On a small tracked robot, a printed plastic sprocket must be driven by a steel axle, and this hub joins them. Measure from the sprocket's back face, toward the bearing. The axle is 6 mm, with a flat 2.5 mm from its centre along this stretch. The sprocket has two blind holes for 4 mm dowels, 3.8 mm deep, 8.5 mm either side of the axis. At 7.5 mm stands a 686 ball bearing, 13 mm across, of which only the inner ring, up to 8.2 mm, may be touched. The hub also sets the axle's end play, about 0.2 mm, and must come off for service. Knocks through the track reach 3.5 N m. Ten are made a year.

At 3.5 N m a plastic bore would soon round out on a 6 mm shaft, so the hub is turned from 6061 bar and anodised.

Its length is 7.3 mm, which leaves the 0.2 mm of play before the bearing. The last 0.4 mm is a nose 8.2 mm across, so only the inner ring can touch it.

Two dowels pass the torque on. Each carries 3,500/(2 x 8.5) = 206 N, and with 4.5 mm of an 8 mm dowel in the hub the aluminium sees 206/(4 x 4.5) = 11 MPa. Their holes are reamed 0.03 mm under size for a press fit.

An M4 set screw bears on the axle's flat, passes the torque and fixes the end play; whether it holds the full knock is to be tested. It stands at right angles to the dowels, so the holes don't meet. The 26 mm diameter gives the 10 mm screw its full length inside the hub. The bore has a lead-in on the bearing's side.

The part in CadQuery (millimetres):

```python
"""Sprocket hub. The sprocket lies on its face at z = 0; the nose faces the bearing's inner ring."""

import cadquery as cq

GRUB_D = 4
BEARING_RACE_D = 8.2
SHAFT_D = 6
PRESS = 0.03
WINCH_BEARING_Y = 56
END_PLAY = 0.2  # set by the sprocket hub's set screw
SPROCKET_FACE = 69
SPROCKET_T = 5.5
SPROCKET_BACK = SPROCKET_FACE - SPROCKET_T
DOWEL_D = 4
DOWEL_R = 8.5
DOWELS = [(0, DOWEL_R), (0, -DOWEL_R)]
HUB_D, HUB_SCREW_Z, NOSE_L = 26, 3.5, 0.4
HUB_L = SPROCKET_BACK - WINCH_BEARING_Y - END_PLAY


def shaft_bore(body):
    """A reamed bore along z for a 6 mm shaft, with a lead-in at one end."""
    return (
        body.faces(">Z").workplane().hole(SHAFT_D)
        .faces(">Z").edges(cq.selectors.RadiusNthSelector(0)).chamfer(0.3)
    )


def set_screw_hole(z, reach, d=GRUB_D):
    """A thread along +x."""
    return cq.Workplane("YZ").center(0, z).circle(d / 2).extrude(reach)


def dowel_holes(length):
    return cq.Workplane("XY").pushPoints(DOWELS).circle((DOWEL_D - PRESS) / 2).extrude(length)


hub = (
    cq.Workplane("XY")
    .circle(HUB_D / 2).extrude(HUB_L - NOSE_L)
    .faces(">Z").workplane()
    .circle(BEARING_RACE_D / 2).extrude(NOSE_L)
)
hub = shaft_bore(hub)
hub = hub.cut(dowel_holes(HUB_L))
hub = hub.cut(set_screw_hole(HUB_SCREW_Z, HUB_D))

result = hub
```
